Between the drone's petrol engine and its rubber isolators goes a plate. All positions are from the crankshaft's axis.

On one side the crankcase, 84 mm square, is held by four M6 screws at x ±32, z ±32. On the other are four isolators, 30 mm across with M8 studs, at x ±65, z ±55.

Two M6 screws, fixed in the wall ahead, stand at x ±62, z 0. They must catch the engine if an isolator tears, but not touch in normal running, when the plate moves up to 2 mm there. Their nuts have 14.2 mm flanges.

With its propeller the engine weighs 9 kg, centred 160 mm behind the wall. It sees 3 g, 22 N m of torque and 400 N of thrust. The case runs at 100 °C. 100 are needed yearly.

All interfaces are parallel to one plane, so a flat, laser-cut plate is enough: 6 mm 7075-T6.

Its shape follows the loads. A 96 mm square backs the crankcase, and four arms, 30 mm wide like the isolators, run out to the studs. At 3 g the engine's moment of 42 N m gives each isolator about 190 N, and thrust adds 100. That force acts 40 mm from the nearest crankcase screw: 11.7 N m on a 30 x 6 mm section, or 65 MPa. This leaves room for vibration and warmth.

Two side arms, 22 mm wide, reach the catch screws. Their holes are 12 mm, which gives 3 mm of play all round against 2 mm of normal movement, yet the 14.2 mm flanges cannot pass. The middle has a 50 mm hole.

CAD program (CadQuery, mm):

```python
"""Engine plate, drawn flat: the z of the positions above is y here, and z = 0 is the middle of its thickness. The origin lies on the crankshaft's axis."""

import math
import cadquery as cq


def corners(a, b):
    return [(i * a / 2, j * b / 2) for i in (1, -1) for j in (1, -1)]


CLEAR = {6: 6.6, 8: 9}  # clearance holes, ISO 273
ENGINE_BUFFER = (30, 8, 20)
BUFFERS, ENGINE_HOLES, ENGINE_PLATE_T = corners(130, 110), corners(64, 64), 6
SNUBBER_X = 62
SNUBBER_PLAY = 3


def arm(length, width, angle=0):
    """A flat arm with round ends, length between their centres, about its middle plane."""
    return cq.Workplane("XY").slot2D(length + width, width, angle).extrude(ENGINE_PLATE_T / 2, both=True)


star = cq.Workplane("XY").box(96, 96, ENGINE_PLATE_T).edges("|Z").fillet(14)
for x, z in BUFFERS[:2]:
    star = star.union(arm(2 * math.hypot(x, z), ENGINE_BUFFER[0], math.degrees(math.atan2(z, x))))
star = star.union(arm(2 * SNUBBER_X, 22))

result = (
    star.faces(">Z").workplane(origin=(0, 0, 0))
    .pushPoints([(SNUBBER_X, 0), (-SNUBBER_X, 0)]).hole(6 + 2 * SNUBBER_PLAY)
    .pushPoints(BUFFERS).hole(CLEAR[8])
    .pushPoints(ENGINE_HOLES).hole(CLEAR[6])
    .pushPoints([(0, 0)]).hole(50)
)
```
